The free end of a crawler robot's belly belt needs a toothed idler. It turns on an aluminium sleeve that already holds the bearings: 14 mm outside and 16.2 mm long.

Measure outward from the sleeve's inner end. The HTD 5M belt is 15 mm wide and runs from 1 to 16 mm. The head of the fixing bolt starts at 17 mm and is 9.2 mm over its corners; it stands still while the idler turns. The driving pulley has 28 teeth and a flange on its inner side. With the 290 mm belt and 89.5 mm between centres, the idler must have 16 teeth.

The belt is hung first, and the idler then slides into it from outside. Pipes and stones press on the belt here with up to the robot's whole weight, 64 N, and must not catch on the idler. It turns at 175 rpm in wet grit. 400 a year.

Sixteen teeth give an outside diameter of 24.3 mm. Under the tooth gaps, 2.8 mm of wall remains round the sleeve, enough for a plain sintered PA12 ring with the metal sleeve behind it. Printing from powder forms the teeth without a cutter.

The ring is bored 14.3 mm, which leaves 0.15 mm all round for the glue that bonds it to the sleeve. It covers the sleeve's full 16.2 mm.

Its only flange is on the outer side, opposite the driving pulley's, so the two together keep the belt in place and the idler still slides into the belt from outside. The flange rises 0.8 mm over the teeth and stays below the belt's back, so a pipe rides on rubber.

The outer end closes down to a 10.2 mm hole. That clears the standing bolt head by 0.5 mm at its corners and leaves grit only a narrow way to the bearings.

The model, in CadQuery:

```python
"""Idler. Z runs outward along its axis, and the sleeve's inner end lies at z = 96."""

from math import pi
import cadquery as cq

GAP = 0.3
BELT_PITCH = 5
BELT_W = 15
BELT_FROM = 97
IDLER_TEETH, PITCH_DEPTH, FLANGE_T, FLANGE_RISE = 16, 0.57, 1, 0.8  # the flanges stay under the belt's back
IDLER_R = IDLER_TEETH * BELT_PITCH / (2 * pi) - PITCH_DEPTH
PULLEY_FROM = BELT_FROM - FLANGE_T
SLEEVE_D = 14


def toothed(radius, teeth, z0, z1):
    """An HTD 5M ring of teeth."""
    plane = cq.Workplane("XY", origin=(0, 0, z0))
    grooves = plane.polarArray(radius, 0, 360, teeth).slot2D(4.4, 3.2).extrude(z1 - z0)
    return plane.circle(radius).extrude(z1 - z0).cut(grooves)


SLEEVE_L = FLANGE_T + BELT_W + 0.2

face = PULLEY_FROM + SLEEVE_L
flange = cq.Workplane("XY", origin=(0, 0, face)).circle(IDLER_R + FLANGE_RISE).extrude(FLANGE_T + 0.2)
sleeve_bore = cq.Workplane("XY", origin=(0, 0, PULLEY_FROM)).circle((SLEEVE_D + GAP) / 2).extrude(SLEEVE_L)
bolt_bore = cq.Workplane("XY", origin=(0, 0, face)).circle(10.2 / 2).extrude(2)  # close round the bolt's head

result = (
    toothed(IDLER_R, IDLER_TEETH, PULLEY_FROM, face)
    .union(flange)
    .cut(sleeve_bore)
    .cut(bolt_bore)
)
```
